Central body of a robot joint actuator; it holds motor and gearbox and bolts to the robot. Depths run back from its front face.

- Front cover: 53.98 h6 spigot, 2.9 deep; eight M2.5 screws on 90 mm.
- Robot link: eight M4 on 88 mm, midway between those.
- Ring gear: 53.98 h6, depth 3 to 11, with four rounded keys 1.4 high on its front half.
- Ball bearing: 44 outside, depth 12 to 17, outer-ring land 41.
- Stator: 57 bore with a flat 28 from the axis, depth 9.5 to 15.5; its winding reaches forward to 6.3.
- Rotor round the stator: 87 across, front end at depth 9.
- Rear housing at depth 20.5: 87.56 spigot, eight M2 on 91.8, one 2 mm dowel.
- Three 1.6 mm leads and two 0.6 mm wires must pass the rotor from front to back.
- Peak torque to the link: 20 Nm. Outside 110 at most.
- 1,500 a year.

Gear, cover and bearing must share one axis, so their seats are turned in one chucking from 6061-T6 bar; the back is turned in a second one, windows and pockets are milled, and the piece is anodised.

An inner tube carries stator and gearbox. A 3.5 mm web joins it to the outer wall. Windows leave eight spokes about 7 mm wide, and at 20 Nm each takes 20/(8 × 0.031) = 81 N. Over 11.5 mm that bends it with about 81 × 5.75/28.6 = 16 MPa.

The 87.6 mm bore leaves the rotor 0.3 mm a side. The wall there is 4.2 mm thick, enough for four 1.9 mm lead holes with 1.15 mm on either side. Away from the leads and the dowel, scallops thin it to 1.7 mm to save mass. A groove in the tube's back end does the same.

The leads turn over in a pocket open to the front, which the cover closes. The tube's flat clocks the stator. Keyways with 1.1 mm radii can be cut by a 2 mm end mill.

The part in CadQuery (millimetres):

```python
"""Stator housing, drawn about the axis z with its front face up, at z = 35; a depth in the brief is 35 - z."""

from math import acos, asin, atan2, cos, degrees, hypot, radians, sin, sqrt, tan
import cadquery as cq

BODY_D = 96
EDGE, LEAD_IN = 0.2, 0.4  # broken edges; chamfers of seats and spigots
BOND = 0.06
RING_PLAY = 0.02  # rings in or on aluminium slide home, and are bonded with retaining compound for 200 C
PITCH = {2: 0.4, 2.5: 0.45, 3: 0.5, 4: 0.7}
Z_SEAM = 14.5
Z_TUBE = 17
Z_REAR_BEARING = 18
Z_STACK = 19.5
Z_GEARS = 24
Z_RIM = 26.6
Z_WEB = 31.5
Z_FLANGE = 32
Z_PLATE = 35
CARRIER_BEARING = (35, 44, 5, 37.5, 41)  # 6707Z
MOUNT_PCD, MOUNT_COUNT, MOUNT_ANGLE, MOUNT_M = 88, 8, 11.25, 4
MOUNT_DEPTH = 5
RIM_PCD, RIM_M = 90, 2.5
RIM_ANGLE = MOUNT_ANGLE + 180 / MOUNT_COUNT
RIM_DEPTH = 6.8
PIN_END_GAP = 0.6
RING_D = 54
KEYS, KEY_ANGLE, KEY_W, KEY_H, KEY_L, KEY_R = 4, RIM_ANGLE, 4, 1.4, 4, 1.1  # the ring gear's own keys bear 27 MPa at peak torque
Z_KEY = Z_FLANGE - KEY_L
Z_KEYWAY = Z_KEY - 0.3
STATOR_BORE = 57
STATOR_FLAT = 28
STACK_H = 6
WINDOW_R = 3.5
TUBE_D, RIM_BORE, MOUTH_D, WALL_BORE = 60, 82, 87.6, 92.6
WEB_WINDOW, WEB_SPOKE_W = (31, 42.5), 7
SCALLOP_W, SCALLOP_ARC, Z_SCALLOP = 6, 33, 26
TUBE_GROOVE, Z_TUBE_GROOVE = (23.5, 26.8), 22.5
BACK_PCD = 91.8
BACK_ANGLE = 22.5
BACK_M = 2
BACK_DEPTH = 4.8
DOWEL_D = 2
DOWEL_L = 6
DOWEL_ANGLE = 270
Z_DOWEL = 12.7
LIP_T = 1
PHASE_AT = (-0.5, 21.2)
LEAD_ANGLE, LEAD_R, LEAD_PITCH, LEAD_HOLE = 90, 45.9, 2.8, 1.9
LEAD_XS = [PHASE_AT[0] + k * LEAD_PITCH for k in (-1, 0, 1, 2)]
LEAD_MIDDLE = (LEAD_XS[0] + LEAD_XS[-1]) / 2
LEAD_POCKET_W, LEAD_POCKET_FROM, LEAD_POCKET_R, Z_LEAD_POCKET = 11.4, 38, 1.6, 28  # where they turn, under the front cover


def polar(radius, angle):
    return radius * cos(radians(angle)), radius * sin(radians(angle))


def spaced(count, start=0):
    return [start + k * 360 / count for k in range(count)]


def chamfered(corners):
    """Points of an outline; a third number chamfers that corner."""
    points = []
    for k, (u, v, *size) in enumerate(corners):
        if not size:
            points.append((u, v))
            continue
        for a, b, *_ in (corners[k - 1], corners[(k + 1) % len(corners)]):
            share = size[0] / hypot(a - u, b - v)
            points.append((u + (a - u) * share, v + (b - v) * share))
    return points


def turned(*corners):
    """Turned shape from the corners of its half section (diameter, z, chamfer)."""
    points = chamfered([(d / 2, *rest) for d, *rest in corners])
    return cq.Workplane("XZ").polyline(points).close().revolve(360, (0, 0, 0), (0, 1, 0))


def seat_of(bearing, play=RING_PLAY):
    """Bore that takes the outer ring, and the bore of the shoulder behind it."""
    return bearing[1] + play, bearing[4]


def drill_point(d):
    return d / 2 / tan(radians(59))


def core_depth(size, depth):
    """Depth of the full core hole under a blind thread."""
    return round(depth + 1.6 * PITCH[size], 1)


def blind_thread(size, depth, mouth):
    """What drill, countersink and tap take out below z = 0."""
    core, deep = size - PITCH[size], core_depth(size, depth)
    return turned(
        (0, 0), (mouth, 0), (size, (size - mouth) / 2), (size, -depth),
        (core, -depth), (core, -deep), (0, -deep - drill_point(core)))


def window(radii, count, spoke, z, height):
    """One of the windows between spokes, about +x."""
    inner, outer = radii
    inner_half, outer_half = (180 / count - degrees(asin(spoke / 2 / r)) for r in radii)
    return (
        cq.Workplane("XY", origin=(0, 0, z))
        .moveTo(*polar(inner, -inner_half))
        .lineTo(*polar(outer, -outer_half))
        .threePointArc((outer, 0), polar(outer, outer_half))
        .lineTo(*polar(inner, inner_half))
        .threePointArc((inner, 0), polar(inner, -inner_half))
        .close()
        .extrude(height)
        .edges("|Z")
        .fillet(WINDOW_R)
    )


def keyed_seat(z, height):
    """The ring gear's seat with its keyways."""
    ring_r = RING_D / 2
    end_x, end_y = ring_r + KEY_H - KEY_R, KEY_W / 2 - KEY_R  # centre of a keyway's round end
    end_r, root_r = hypot(end_x, end_y), ring_r + KEY_R
    # Angle from the middle of the keyway to the centre of its root fillet
    root = degrees(atan2(end_y, end_x) + acos((end_r ** 2 + root_r ** 2 - (2 * KEY_R) ** 2) / (2 * end_r * root_r)))
    root_x, root_y = polar(root_r, root)
    side_x, side_y = (end_x + root_x) / 2, (end_y + root_y) / 2

    def turn(x, y, angle):
        return polar(hypot(x, y), angle + degrees(atan2(y, x)))

    outline = cq.Workplane("XY", origin=(0, 0, z)).moveTo(*polar(ring_r, KEY_ANGLE - 360 / KEYS + root))
    for angle in spaced(KEYS, KEY_ANGLE):
        outline = (
            outline.threePointArc(polar(ring_r, angle - 180 / KEYS), polar(ring_r, angle - root))
            .tangentArcPoint(turn(side_x, -side_y, angle), relative=False)
            .tangentArcPoint(turn(end_x + KEY_R, -end_y, angle), relative=False)
            .lineTo(*turn(end_x + KEY_R, end_y, angle))
            .tangentArcPoint(turn(side_x, side_y, angle), relative=False)
            .tangentArcPoint(polar(ring_r, angle + root), relative=False)
        )
    return outline.close().extrude(height)


def lead_holes():
    return [(x, sqrt(LEAD_R ** 2 - x ** 2)) for x in LEAD_XS]


def lead_pocket(z, height):
    left, right = LEAD_MIDDLE - LEAD_POCKET_W / 2, LEAD_MIDDLE + LEAD_POCKET_W / 2
    lip_r = BODY_D / 2 - LIP_T
    return (
        cq.Workplane("XY", origin=(0, 0, z))
        .moveTo(left, LEAD_POCKET_FROM)
        .lineTo(right, LEAD_POCKET_FROM)
        .lineTo(right, sqrt(lip_r ** 2 - right ** 2))
        .threePointArc((0, lip_r), (left, sqrt(lip_r ** 2 - left ** 2)))
        .close()
        .extrude(height)
        .edges("|Z")
        .fillet(LEAD_POCKET_R)
    )


def scallop_angles():
    """Between the back screws; the wall stays whole for the leads and the dowel."""
    return [a for a in spaced(MOUNT_COUNT, BACK_ANGLE - 180 / MOUNT_COUNT) if a not in (LEAD_ANGLE, DOWEL_ANGLE)]


seat, land = seat_of(CARRIER_BEARING)
tube, z_stop = STATOR_BORE - BOND, Z_STACK + STACK_H
housing = turned(
    (BODY_D, Z_SEAM, EDGE), (BODY_D, Z_PLATE, EDGE), (RING_D, Z_PLATE), (RING_D, Z_GEARS), (seat, Z_GEARS, LEAD_IN),
    (seat, Z_REAR_BEARING), (land, Z_REAR_BEARING), (land, Z_TUBE), (tube, Z_TUBE, LEAD_IN), (tube, z_stop), (TUBE_D, z_stop),
    (TUBE_D, Z_WEB), (RIM_BORE, Z_WEB), (RIM_BORE, Z_RIM), (MOUTH_D, Z_RIM), (MOUTH_D, Z_SEAM, LEAD_IN))

# Keyways of the ring gear; the lead-in runs round them
housing = housing.cut(keyed_seat(Z_KEYWAY, Z_PLATE - Z_KEYWAY))
housing = housing.newObject(housing.faces(">Z").val().innerWires()).edges().chamfer(LEAD_IN)

# Flat that clocks the stator, and the groove that lightens the tube
housing = housing.cut(
    cq.Workplane("XY", origin=(0, BOND / 2 - STATOR_FLAT - 1, Z_TUBE))
    .box(STATOR_FLAT, 2, z_stop - Z_TUBE, centered=(True, True, False)))
housing = housing.cut(
    cq.Workplane("XY", origin=(0, 0, Z_TUBE))
    .circle(TUBE_GROOVE[1])
    .circle(TUBE_GROOVE[0])
    .extrude(Z_TUBE_GROOVE - Z_TUBE))

web_window = window(WEB_WINDOW, MOUNT_COUNT, WEB_SPOKE_W, Z_RIM, Z_PLATE - Z_RIM)
for angle in spaced(MOUNT_COUNT, RIM_ANGLE):
    housing = housing.cut(web_window.rotate((0, 0, 0), (0, 0, 1), angle))

outer, inner, half = WALL_BORE / 2, WALL_BORE / 2 - SCALLOP_W, SCALLOP_ARC / 2
scallop = (
    cq.Workplane("XY", origin=(0, 0, Z_SEAM))
    .moveTo(*polar(outer, -half))
    .threePointArc((outer, 0), polar(outer, half))
    .tangentArcPoint(polar(inner, half), relative=False)
    .threePointArc((inner, 0), polar(inner, -half))
    .tangentArcPoint(polar(outer, -half), relative=False)
    .close()
    .extrude(Z_SCALLOP - Z_SEAM)
)
for angle in scallop_angles():
    housing = housing.cut(scallop.rotate((0, 0, 0), (0, 0, 1), angle))

# Way of the motor leads
housing = housing.cut(lead_pocket(Z_LEAD_POCKET, Z_PLATE - Z_LEAD_POCKET))
back = cq.Workplane(cq.Plane(origin=(0, 0, Z_SEAM), xDir=(1, 0, 0), normal=(0, 0, -1)))
housing = (
    housing.copyWorkplane(back)
    .pushPoints([(x, -y) for x, y in lead_holes()])
    .cskHole(LEAD_HOLE, LEAD_HOLE + 2 * EDGE, 90, Z_LEAD_POCKET - Z_SEAM)
)

mount_thread = blind_thread(MOUNT_M, MOUNT_DEPTH, MOUNT_M + EDGE)
for angle in spaced(MOUNT_COUNT, MOUNT_ANGLE):
    housing = housing.cut(mount_thread.translate((*polar(MOUNT_PCD / 2, angle), Z_PLATE)))
rim_thread = blind_thread(RIM_M, RIM_DEPTH, RIM_M + EDGE)
for angle in spaced(MOUNT_COUNT, RIM_ANGLE):
    housing = housing.cut(rim_thread.translate((*polar(RIM_PCD / 2, angle), Z_PLATE)))
back_thread = blind_thread(BACK_M, BACK_DEPTH, BACK_M + EDGE).rotate((0, 0, 0), (1, 0, 0), 180)
for angle in spaced(MOUNT_COUNT, BACK_ANGLE):
    housing = housing.cut(back_thread.translate((*polar(BACK_PCD / 2, angle), Z_SEAM)))
housing = housing.cut(
    cq.Workplane("XY", origin=(*polar(BACK_PCD / 2, DOWEL_ANGLE), Z_SEAM))
    .circle(DOWEL_D / 2)
    .extrude(Z_DOWEL + DOWEL_L - Z_SEAM + PIN_END_GAP))

result = housing
```
